Please design the end half of the L-shaped legs at the head of a wooden Pilates reformer; two per machine, 600 a year.

Measure from the joint with the side leg, whose inner face you butt against, and from the floor. The side leg is 32 mm thick. The head board above you is also 32 mm thick, with its underside at 205 mm, and your faces are flush with it. A 3 mm pad lies underneath.

An upright post for a rope pulley, 65 mm wide, stands against your outer face, centred 65 mm from the joint. Its lower fixing is at 99 mm height. When the user pulls, the post levers over the head board's top edge and tugs outward at that fixing with about 580 N. The corner also carries up to 1,760 N downwards. Indoor air, changing with the seasons.

The post decides the width. It covers 32 to 98 mm from the joint, so a 138 mm board backs it fully with 40 mm to spare. Thickness is 32 mm, to match the head board, and height is 202 mm above the pad. I use walnut with upright grain, sawn, jig-drilled and oiled, with 2 mm rounded upright edges.

A 6.6 mm hole goes right through at the post's lower fixing, so an M6 bolt can pull from behind. With a 24 mm washer, 580 N presses on 418 mm² of wood, or 1.4 MPa. A wood screw would rely on its thread in the leg instead.

Two 10 mm dowels enter the joint edge at heights of 50 and 150 mm, in holes 32 mm deep. Two more go up into the head board, 48 and 113 mm from the joint and so either side of the bolt. Their holes are 27 mm deep, well above it.

The model, in CadQuery:

```python
"""Head leg."""

import cadquery as cq

WIDTH = 670
HEIGHT = 340
BOARD_T = 32
BOARD_H = 135
EDGE_R = 2
INNER = WIDTH / 2 - BOARD_T
LEG_TOP = HEIGHT - BOARD_H
END_LEG_W = 138
SOLE_T = 3
DOWEL_D, DOWEL_L, DOWEL_IN_FACE, DOWEL_ROOM = 10, 50, 20, 2
LEG_DOWELS_Z = (50, 150)
END_DOWELS_X = (190, 255)
M6_CLEAR = 6.6
RISER_X = 238
RISER_BOLT_Z = 99

END_HOLE, EDGE_HOLE = (depth + DOWEL_ROOM for depth in (DOWEL_L - DOWEL_IN_FACE, DOWEL_L / 2))
bolts = [(RISER_X, RISER_BOLT_Z)]

result = (
    cq.Workplane("XY", origin=(-END_LEG_W / 2, 0, SOLE_T))
    .box(END_LEG_W, BOARD_T, LEG_TOP - SOLE_T, centered=(True, True, False))
    .edges("|Z")
    .fillet(EDGE_R)
    .copyWorkplane(cq.Workplane("YZ"))
    .pushPoints([(0, z) for z in LEG_DOWELS_Z])
    .hole(DOWEL_D, END_HOLE)
    .copyWorkplane(cq.Workplane("XY", origin=(0, 0, LEG_TOP)))
    .pushPoints([(x - INNER, 0) for x in END_DOWELS_X])
    .hole(DOWEL_D, EDGE_HOLE)
    .copyWorkplane(cq.Workplane("XZ", origin=(0, -BOARD_T / 2, 0)))
    .pushPoints([(x - INNER, z) for x, z in bolts])
    .hole(M6_CLEAR)
)
```
